A valve coil of 24 V and 0.8 W needs a former: 4,900 turns of 0.067 mm copper wire, about 710 ohms. It runs warm for hours. Yearly need is 1,000.

It stands in a steel can, 11.6 mm across inside; the can's floor is the datum. A core flange closes the room at 18 mm. Through the middle run the moving armature, 5.4 mm, and the fixed pole, 5.5 mm, and neither may rub. The armature is guided only below the floor, by a 5.5 mm hole 6.2 mm long, and its top rises to 8.65 mm above the datum.

The core flange is 2 mm thick and has two 2.6 mm holes at x = ±4.2, y = −0.7 mm. Both wire ends must come up through these, insulated from the steel, to 0.8 mm turret terminals that carry a circuit board. The terminals' collars start 20.2 mm above the datum.

A 3 mm radial hole in the can, at −Y, breaks into the floor, with its axis 0.45 mm below it, and reaches in to 4.4 mm from the can's axis. Use it to fix the angle.

The wire decides the proportions. Its copper alone takes 4,900 × 0.0035 = 17 mm². With a 7.5 mm barrel, 0.8 mm end flanges and a winding 11.3 mm across, the window is 16.2 x 1.9 mm, or 31 mm². That is 56% copper, so it has to be wound neatly.

PBT-GF30 stands the heat and insulates; injection moulding forms posts and slots in one shot. Two core pins meet at the middle of the bore, which widens to both ends, where they pull out. The upper half, round the fixed pole, is 5.7 mm at the middle, and the barrel's wall there is 0.9 mm. The lower half, round the armature, is 6.1 mm at the middle. The length is 17.8 mm, 0.2 mm less than the room.

The armature's lean sets the lower half. Its 0.1 mm of play in the guide lets its top lean 0.1 / 6.2 × 11.75 = 0.19 mm, and the bobbin can sit 0.1 mm off centre in the can. That takes 0.29 mm. With 5.7 mm here too, the gap would be 0.15 mm and the armature could rub. At 6.1 mm the gap is 0.35 mm, and the wall is 0.7 mm at the middle and 0.6 mm at the foot. The step between the halves is 8.9 mm above the datum, 0.25 mm above the armature's highest point.

Two posts, 2.4 mm across, pass through the core's holes and end 0.2 mm above its flange. Each has a hole for a pressed terminal and a 0.8 mm slot for its wire. A half-round key under the foot drops into the can's hole.

The part in CadQuery (millimetres):

```python
"""Bobbin. z = 4.2 is the can's floor, the brief's datum; +z points to the terminals."""

import math
import cadquery as cq

DRAFT = math.tan(math.radians(0.6))
POLE_Z = (-2, 4.2)
KEY_D = 2.7
KEY_FLOOR = 4.4
COIL_BORE = 11.6
COIL_END = 22
BOBBIN_FLANGE = 11.4
BOBBIN_BARREL = 7.5
BOBBIN_BORE = 5.7  # upper half, round the fixed pole
ARMATURE_BORE = 6.1  # lower half, clear of the armature when it leans
BOBBIN_T = 0.8
CORE_T = 2
CORE_Z = COIL_END + 0.2  # underside of the core's flange
LEAD_AT = (4.2, -0.7)
POST_D = 2.4
POST_END = CORE_Z + CORE_T + 0.2
WIRE_SLOT = 0.8
WIRE_SLOT_AT = 5
TERMINAL_D = 0.8
TERMINAL_ROOT = 2


def half_section(outside):
    """Half section of a round piece about Z. The list holds (diameter, z) corners and runs upward."""
    corners = [*outside, (0, outside[-1][1]), (0, outside[0][1])]
    return cq.Workplane("XZ").polyline([(d / 2, z) for d, z in corners]).close()


def groove(land, root, z, width):
    return [(land, z - width / 2), (root, z - width / 2), (root, z + width / 2), (land, z + width / 2)]


def half_key(z, inner, outer):
    """The lower half of a round key along -Y, between two radii, for the can's radial hole."""
    return (
        cq.Workplane("XZ", origin=(0, -inner, z))
        .moveTo(-KEY_D / 2, 0)
        .threePointArc((0, -KEY_D / 2), (KEY_D / 2, 0))
        .close()
        .extrude(outer - inner)
    )


LEADS = [(side * LEAD_AT[0], LEAD_AT[1]) for side in (1, -1)]
WINDING_Z = (POLE_Z[1] + BOBBIN_T, COIL_END - BOBBIN_T)
BOBBIN_ROOM = [
    (ARMATURE_BORE + 2 * DRAFT * (COIL_END - POLE_Z[1]) / 2, POLE_Z[1]),
    (ARMATURE_BORE, sum(WINDING_Z) / 2),
    (BOBBIN_BORE, sum(WINDING_Z) / 2),
    (BOBBIN_BORE + 2 * DRAFT * (COIL_END - POLE_Z[1]) / 2, COIL_END),
]


def bobbin_skin():
    spool = half_section([
        (BOBBIN_FLANGE, POLE_Z[1]),
        *groove(BOBBIN_FLANGE, BOBBIN_BARREL, sum(WINDING_Z) / 2, WINDING_Z[1] - WINDING_Z[0]),
        (BOBBIN_FLANGE, COIL_END),
    ]).revolve(360, (0, 0, 0), (0, 1, 0))

    # terminal posts
    posts = (
        cq.Workplane("XY", origin=(0, 0, COIL_END))
        .pushPoints(LEADS)
        .circle(POST_D / 2)
        .extrude(POST_END - COIL_END, taper=2)
    )
    terminal_holes = (
        cq.Workplane("XY", origin=(0, 0, POST_END))
        .pushPoints(LEADS)
        .circle(TERMINAL_D / 2)
        .extrude(-(TERMINAL_ROOT + 0.2))
    )

    # slots for the ends of the wire
    wire_slots = (
        cq.Workplane("XY", origin=(0, 0, WINDING_Z[1]))
        .pushPoints([(side * (WIRE_SLOT_AT + 1), LEAD_AT[1]) for side in (1, -1)])
        .rect(2, WIRE_SLOT)
        .extrude(POST_END - WINDING_Z[1])
    )

    key = half_key(POLE_Z[1], KEY_FLOOR + 0.1, COIL_BORE / 2 - 0.3)
    return spool.union(posts).cut(terminal_holes).cut(wire_slots).union(key)


room = half_section(BOBBIN_ROOM).revolve(360, (0, 0, 0), (0, 1, 0))
bobbin = bobbin_skin().cut(room)

result = bobbin
```
